Design the lever between a door closer's shaft and its elbow joint. Heights are from the shaft's shoulder, on which the lever rests.

The shaft end is a 9 mm square, 4.5 mm high, with an M6 screw and a Ø12 washer on top. The elbow is a steel stud, 217 mm from the shaft axis: its Ø7 shank passes through the lever and is riveted underneath, and its Ø13 collar must sit at a height of 19.5. The other arm of the linkage folds back over this one and stays more than 20 mm up.

When someone forces the door shut, that arm pushes with an estimated 1,100 N, almost in line with the lever. The push meets the elbow 28.5 mm up and its line crosses the shaft axis 37 mm up. The shaft then carries 34 N m. A slight permanent bend is tolerable, a break is not. The lever is in full view indoors. Quantity: 100,000 a year.

A long flat lever at this volume is a strip part: blanked, pierced and cranked from 6 mm S355MC, a cold-forming grade that takes the crank's tight bends, with the square hole broached to 9.05 mm, then painted. Being 6 mm thick, it stands 1.5 mm above the shaft's end, so the washer clamps it.

A crank close to the shaft lifts the bar by 13.5 mm, which brings its top to 19.5. It rises at 70 degrees, with 4 mm inside radii. Its first bend begins 6.1 mm from the shaft's axis, so the Ø12 washer lies flat.

The bar is 19 mm wide. At the crank's foot the push acts about 30 mm from the steel, so 1,100 N gives 33 N m; the skin yields at 355 × 19 × 6² / 6 = 40 N m. The steep crank is also twisted, by about 29 N m of the shaft's torque. In a 5 mm strip, 42 N m of bending or 44 N m of twist alone would make its whole section yield; together, (33 / 42)² + (29 / 44)² = 1.05, and 1 is enough. The bend wouldn't stay slight. At 6 mm the limits are 61 and 63 N m, and the sum falls to (33 / 61)² + (29 / 63)² = 0.5.

The square hole is the weaker place. The hub is therefore 24 mm wide, which leaves 7.5 mm each side, one and a quarter thicknesses. At the bar's width there would be only 5 mm. The hub narrows to the bar through the first bend. Even so, the push bends the hub there with up to 1,100 N × 34 mm = 37 N m. In a 5 mm strip, the 15 mm of steel beside the hole would yield right through at 355 × 15 × 5² / 4 = 33 N m. At 6 mm it holds 355 × 15 × 6² / 4 = 48 N m.

So both places need the 6 mm strip. The stud is then riveted under 6 mm of steel instead of 5, and its designer is asked for a shank 1 mm longer. The skin still yields at both places: a small set must be expected, and a forced-closing test has to confirm the hub.

The part in FreeCAD (millimetres):

```python
"""Main arm. Origin on the shaft's axis, in the underside."""

import FreeCAD as App
import Part
from FreeCAD import Vector
from math import cos, radians, sin, tan

ARM_L = 217
ARM_W = 19
ARM_T = 6  # at 5, a forced door bends the crank and the hub right through
ARM_END, ARM_END_R, ARM_END_ANGLE, ARM_CORNER = 11.5, 12, 25, 4
ARM_APEX = ARM_END + ARM_END_R / cos(radians(ARM_END_ANGLE)) - ARM_END_R
ARM_SIDE_END = ARM_APEX - ARM_W / 2 * tan(radians(ARM_END_ANGLE))
CRANK_X, CRANK_RISE, CRANK_ANGLE, CRANK_R = 18, 13.5, 70, 4  # the first bend begins just clear of the washer
ARM_SQUARE = 9.05
HUB_W = 24  # the arm is wider round its square hole, and narrows through its first bend
HUB_SIDE_END = ARM_APEX - HUB_W / 2 * tan(radians(ARM_END_ANGLE))
HUB_X = CRANK_X - CRANK_RISE / tan(radians(CRANK_ANGLE)) - (CRANK_R + ARM_T) * tan(radians(CRANK_ANGLE / 2))
PIVOT_HOLE = 7.1


def make_arm_outline():
    """The main arm's cut edge, which stands square to the strip: bar, hub, and the taper between them."""
    points = [
        (-ARM_APEX, 0), (-HUB_SIDE_END, -HUB_W / 2), (HUB_X, -HUB_W / 2), (HUB_X, -ARM_W / 2),
        (ARM_L + ARM_SIDE_END, -ARM_W / 2), (ARM_L + ARM_APEX, 0), (ARM_L + ARM_SIDE_END, ARM_W / 2),
        (HUB_X, ARM_W / 2), (HUB_X, HUB_W / 2), (-HUB_SIDE_END, HUB_W / 2),
    ]
    wire = Part.makePolygon([Vector(x, y, 0) for x, y in points + points[:1]])
    outline = Part.Face(wire).extrude(Vector(0, 0, CRANK_RISE + ARM_T))

    upright = [e for e in outline.Edges if e.BoundBox.ZLength > ARM_T]
    corners = [e for e in upright if abs(e.CenterOfMass.y) > 1 and not 0 < e.CenterOfMass.x < ARM_L]
    outline = outline.makeFillet(ARM_CORNER, corners)
    upright = [e for e in outline.Edges if e.BoundBox.ZLength > ARM_T]
    outline = outline.makeFillet(ARM_END_R, [e for e in upright if abs(e.CenterOfMass.y) < 1])

    sections = []
    r_in, r_out = CRANK_R - 1, CRANK_R + ARM_T + 1
    for share in (0, 0.25, 0.5, 0.75, 1):
        angle = radians(share * CRANK_ANGLE)
        y = (HUB_W - share * (HUB_W - ARM_W)) / 2
        sections.append(Part.makePolygon([
            Vector(HUB_X + r * sin(angle), side, CRANK_R + ARM_T - r * cos(angle))
            for side, r in ((-y, r_out), (y, r_out), (y, r_in), (-y, r_in), (-y, r_out))
        ]))
    taper = Part.makeLoft(sections, True, False, False, 8)
    return outline.fuse(taper).removeSplitter()


outline = make_arm_outline()
foot_x, lean = CRANK_X - CRANK_RISE / tan(radians(CRANK_ANGLE)), ARM_T * tan(radians(CRANK_ANGLE / 2))
profile = [
    (-ARM_APEX, 0), (foot_x, 0), (CRANK_X, CRANK_RISE), (ARM_L + ARM_APEX, CRANK_RISE),
    (ARM_L + ARM_APEX, CRANK_RISE + ARM_T), (CRANK_X - lean, CRANK_RISE + ARM_T),
    (foot_x - lean, ARM_T), (-ARM_APEX, ARM_T),
]
wire = Part.makePolygon([Vector(x, -ARM_W, z) for x, z in profile + profile[:1]])
arm = Part.Face(wire).extrude(Vector(0, 2 * ARM_W, 0))
for x, z, r in (
    (foot_x, 0, CRANK_R + ARM_T),
    (CRANK_X, CRANK_RISE, CRANK_R),
    (CRANK_X - lean, CRANK_RISE + ARM_T, CRANK_R + ARM_T),
    (foot_x - lean, ARM_T, CRANK_R),
):
    bend = min(arm.Edges, key=lambda e: e.CenterOfMass.distanceToPoint(Vector(x, 0, z)))
    arm = arm.makeFillet(r, [bend])

arm = arm.common(outline)
arm = arm.cut(Part.makeBox(ARM_SQUARE, ARM_SQUARE, ARM_T, Vector(-ARM_SQUARE / 2, -ARM_SQUARE / 2, 0)))
arm = arm.cut(Part.makeCylinder(PIVOT_HOLE / 2, ARM_T, Vector(ARM_L, 0, CRANK_RISE)))

result = arm.removeSplitter()
Part.show(result)
```
